Six breaker terminals get their line supply through this conductor, which carries 100 A from one end and may lose 3 W warm between its outer pins. Heights are from the breakers' tops. Pins are 4 × 1.5 mm and reach 11.5 mm down, the first 99 mm from the housing's middle, the rest across it every 36 mm. The housing offers a 1.65 mm slot directly above the pins, with a roof at 16.8 mm, end stops 105 mm either side of the middle, and a recess in one side, 0.7 mm deep, above a ledge at 4.8 mm. The other pole's arms pass below, 18 mm beyond each pin, with tops at 1.5 mm; keep 5.5 mm of air. At the end stops its copper is 4.2 mm aside, 3.8 to 6.8 mm high; keep 6.3 mm. A pull puts 50 N on the bar. Yearly need: 200,000.

Pins and slot lie in one plane, so the bar is a flat stamping from 1.5 mm ETP copper, with no joint in the current's path.

The spine runs from 5 mm up to the roof, which takes the push: 11.8 × 1.5 = 17.7 mm². Over each of the other pole's arms a relief 2.2 mm high lifts the lower edge to 7.2 mm, 5.7 mm above the arm. That leaves 14.4 mm². Even at that section throughout, 180 mm would lose 2.2 W cold and 2.6 W warm.

The spine ends 4 mm short of the stops. Only a 3 mm tail at its top edge runs on, to 0.25 mm from each stop. It is 7 mm higher than the other pole's copper, so √(4.2² + 7²) = 8.2 mm separates them.

Six half-sheared pegs, 3 mm across and 0.6 mm high, sit 0.2 mm above the ledge and take the pull. The necks are 8 mm wide, 6 mm at the end tooth, and taper to the pins.

CAD program (FreeCAD, mm):

```python
"""Line bar. The flat bar in the housing's slot."""

import math

import FreeCAD as App
import Part
from FreeCAD import Vector

MODULE, MODULES = 18, 12
PIN_W, STRIP, PIN_L = 4, 1.5, 11.5
TIP_H, TIP_ANGLE, TIP_R = 1.3, 30, 2.5
CORNER_R = STRIP / 2
LINE_Z, LINE_TOP = 5, 16.8  # the line spine, 17.7 mm2
RELIEF_W, RELIEF_H, RELIEF_ANGLE = 16.5, 2.2, 30  # leaves 14.4 mm2 and 5.9 mm of air, round the slot's wall, to each arm of the other pole
NECK_W = 8
PEG_D, PEG_H, PEG_Z = 3, 0.6, 6.5  # half-sheared at the root of each tooth, they snap in over the ledge
TAIL_W, END_PLAY = 3, 0.25  # a tail at each end of the spine meets the end stop, and keeps the reliefs over the other pole's arms
LINE_TAIL_Z = LINE_TOP - TAIL_W
BAR_L = (MODULES - 1) * MODULE + PIN_W
TEETH = [(PIN_W - BAR_L) / 2 + i * MODULE for i in range(0, MODULES, 2)]
TAPER_H = (NECK_W - PIN_W) / 2
PEGS = [TEETH[0] + TAPER_H / 2, *TEETH[1:]]
LENGTH = 210
HEIGHT = 18
OVER_TAILS = LENGTH - 2 * END_PLAY


def block(width, height, x, z):
    """A block as thick as the strip, centred on x and standing on z."""
    return Part.makeBox(width, STRIP, height, Vector(x - width / 2, -STRIP / 2, z))


def plate(points):
    """A plate as thick as the strip, from its outline in x and z."""
    outline = Part.makePolygon([Vector(x, -STRIP / 2, z) for x, z in points + points[:1]])
    return Part.Face(outline).extrude(Vector(0, STRIP, 0))


def cross_edges(shape):
    """The edges that run through the thickness of the strip."""
    return [e for e in shape.Edges if e.BoundBox.YLength > STRIP - 0.01]


def spine(top, bottom, neck_z, tail_z, reliefs=()):
    """A bar down to where its necks end, with the pegs toward +y. The cut-off trims the first neck."""
    bar = block(BAR_L, top - bottom, 0, bottom)
    bar = bar.multiFuse([block(NECK_W, bottom - neck_z, x, neck_z) for x in TEETH])
    foot = RELIEF_W / 2
    head = foot - RELIEF_H / math.tan(math.radians(RELIEF_ANGLE))
    for x in reliefs:
        bar = bar.cut(plate([
            (x - foot, bottom), (x + foot, bottom),
            (x + head, bottom + RELIEF_H), (x - head, bottom + RELIEF_H),
        ]))
    bar = bar.common(block(BAR_L, HEIGHT, 0, 0)).removeSplitter()
    corners = [
        e for e in cross_edges(bar)
        if e.CenterOfMass.z > neck_z + CORNER_R and abs(e.CenterOfMass.x) < BAR_L / 2 - CORNER_R
    ]
    bar = bar.makeFillet(CORNER_R, corners)

    bar = bar.fuse(block(OVER_TAILS, TAIL_W, 0, tail_z)).removeSplitter()
    roots = [
        e for e in cross_edges(bar)
        if abs(e.CenterOfMass.z - tail_z) < 0.01 and abs(e.CenterOfMass.x) < BAR_L / 2 + CORNER_R
    ]
    bar = bar.makeFillet(CORNER_R, roots)

    for x in PEGS:
        peg = Part.makeCylinder(PEG_D / 2, PEG_H, Vector(x, STRIP / 2, PEG_Z), Vector(0, 1, 0))
        dent = Part.makeCylinder(PEG_D / 2, PEG_H, Vector(x, -STRIP / 2, PEG_Z), Vector(0, 1, 0))
        bar = bar.fuse(peg).cut(dent)
    return bar


def pins(top):
    """One pole's pins, with their lead-in tips."""
    side, tip = PIN_W / 2, PIN_W / 2 - TIP_H * math.tan(math.radians(TIP_ANGLE))
    flank = [(tip, -PIN_L), (side, TIP_H - PIN_L), (side, top)]
    pin = plate(flank + [(-x, z) for x, z in reversed(flank)])
    for z, radius in ((TIP_H - PIN_L, TIP_R), (-PIN_L, CORNER_R)):
        pin = pin.makeFillet(radius, [e for e in cross_edges(pin) if abs(e.CenterOfMass.z - z) < 0.01])
    return [pin.translated(Vector(x, 0, 0)) for x in TEETH]


bar = spine(LINE_TOP, LINE_Z, TAPER_H, LINE_TAIL_Z, reliefs=[x + MODULE for x in TEETH])
taper = plate([(-PIN_W / 2, 0), (PIN_W / 2, 0), (NECK_W / 2, TAPER_H), (-NECK_W / 2, TAPER_H)])
cut_off = block(BAR_L, 2 * HEIGHT, 0, -HEIGHT)
tapers = [taper.translated(Vector(x, 0, 0)).common(cut_off) for x in TEETH]
bar = bar.multiFuse(tapers + pins(0)).removeSplitter()
shoulders = [
    e for e in cross_edges(bar)
    if -CORNER_R < e.CenterOfMass.z < TAPER_H + CORNER_R and e.CenterOfMass.x > TEETH[0]
]
bar = bar.makeFillet(CORNER_R, shoulders)

result = bar
Part.show(result)
```
